Inside each track of a pool robot, a gear has to pass the drive from a small pinion to the rear wheel.

The pinion has 18 teeth and the wheel's gear 36, both module 2, with axes 60 and 78 mm from yours. Take the inner face of their teeth as zero, counting outboard. The gears are 8 mm wide or slightly more, and from 8.7 mm outward the wheel carries a rim of 41.5 mm radius, which you must clear. The wheel can shift 0.5 mm inward, and the track's pull tips it in its bush, so on your side its rim can come 1.1 mm inward in all.

You get a fixed post of 16 mm diameter, narrowing by 0.6 degrees a side, from a shoulder at -0.3 mm to its end at 22 mm. A cover's socket stands at 22.1 mm. The tooth force is 53 N at each mesh, at 36 rpm, either way. Expect pool water, some sand and no grease. Volume: 40,000 a year.

The two distances fix the teeth: 60 mm to an 18 tooth pinion, and 78 mm to a 36 tooth gear, both give 42 at module 2. Acetal suits teeth and bore alike, as it runs wet without grease.

The teeth are 6.9 mm wide. With an outside radius of 44 mm they overlap the wheel's rim seen from the side, so they must end before it. Teeth of 8 mm, as wide as the pinion's, would clear it by 0.7 mm, but the gear can shift 0.3 mm outward and the wheel's rim come 1.1 mm inward, and then they would overlap by 0.7 mm and rub. The narrower teeth leave 0.4 mm even then.

Only the hub, 21.4 mm across, goes on, to 21.8 mm. It keeps the gear from tipping on the post, and between shoulder and socket. In the worse direction of turning, both meshes push nearly the same way, about 112 N together. They push in the middle of the teeth, about 3 mm from the bore's inner end, so only its first 9 mm or so carry, with about 1.5 MPa at that end. That is little for acetal at 0.03 m/s. The bore starts 0.2 mm over the post and follows its taper, so one core pin forms it.

Pockets in both faces, 2.6 mm deep inboard and 1.5 mm outboard, leave a 2.8 mm web with six ribs, so the moulding has no thick places to sink and distort the teeth.

CAD program (build123d, mm):

```python
"""Idler."""

import math
from functools import cache
from build123d import *

SLIGHT = 0.6
HUB_X = 185
POST_D = 16
POST_X = 198
POST_L = 9
MODULE = 2
GEAR_W = 6.9  # narrower than the gears it meshes with, to clear the wheel's rim
IDLER_TEETH = 42
Z = Vector(0, 0, 1)
CUT = Mode.SUBTRACT


def tan(degrees):
    return math.tan(math.radians(degrees))


def polar(r, degrees):
    return r * math.cos(math.radians(degrees)), r * math.sin(math.radians(degrees))


def rod(at, way, d, length, draft=0.0):
    """A boss, pin or hole: d at its start, narrowing by the draft."""
    plane = Plane(at, z_dir=way)
    if draft:
        return Solid.make_cone(d / 2, d / 2 - length * tan(draft), length, plane)
    return Solid.make_cylinder(d / 2, length, plane)


def spur_outline(teeth, z=0.0, less=0.0):
    """Involute teeth of 20 degrees with 0.4 of backlash a pair, set in by less; the first tooth lies on x."""
    pitch = MODULE * teeth / 2
    base, root, tip = pitch * math.cos(math.radians(20)), pitch - 1.25 * MODULE - less, pitch + MODULE - less
    unwound = lambda r: math.tan(a := math.acos(min(base / r, 1))) - a
    half = lambda r: math.degrees((math.pi * MODULE / 2 - 0.2) / (2 * pitch) + unwound(pitch) - unwound(r + less) - less / r)
    edges = []
    for k in range(teeth):
        at = lambda r, side, n=k: Vector(*polar(r, 360 * n / teeth + side * half(r)), z)
        edges += [Edge.make_three_point_arc(at(root, -1), at(pitch - less, -1), at(tip, -1)), Edge.make_line(at(tip, -1), at(tip, 1)),
                  Edge.make_three_point_arc(at(tip, 1), at(pitch - less, 1), at(root, 1)), Edge.make_line(at(root, 1), at(root, -1, k + 1))]
    return Wire(edges)


def rim_inside(teeth):
    return MODULE * (teeth / 2 - 1.25) - 2.6


def spur_wheel(teeth, hub_d):
    """Toothed rim, web between two pockets, and ribs."""
    inner = rim_inside(teeth)
    with BuildPart() as p:
        extrude(Face(spur_outline(teeth)), GEAR_W, dir=Z)
        for face, depth in ((0, 2.6), (GEAR_W, -1.5)):  # shallower outboard, to keep the web
            with BuildSketch(Plane.XY.offset(face)):
                Circle(inner)
                Circle(hub_d / 2, mode=CUT)
                with PolarLocations(inner / 2, 6):
                    Rectangle(inner + 1, 1.6, mode=CUT)
            extrude(amount=depth, taper=2, mode=CUT)
    return p.part


@cache
def make_idler():
    length = POST_X + POST_L - 0.2 - HUB_X
    with BuildPart() as p:
        add(spur_wheel(IDLER_TEETH, POST_D + 5.5))
        add(rod((0, 0, GEAR_W), Z, POST_D + 5.4, length - GEAR_W, SLIGHT))
        add([rod((0, 0, 0), Z, POST_D + 0.2, length, SLIGHT), rod((0, 0, 0), Z, POST_D + 1, 0.5, 45)], mode=CUT)
    return p.part


result = make_idler()
```
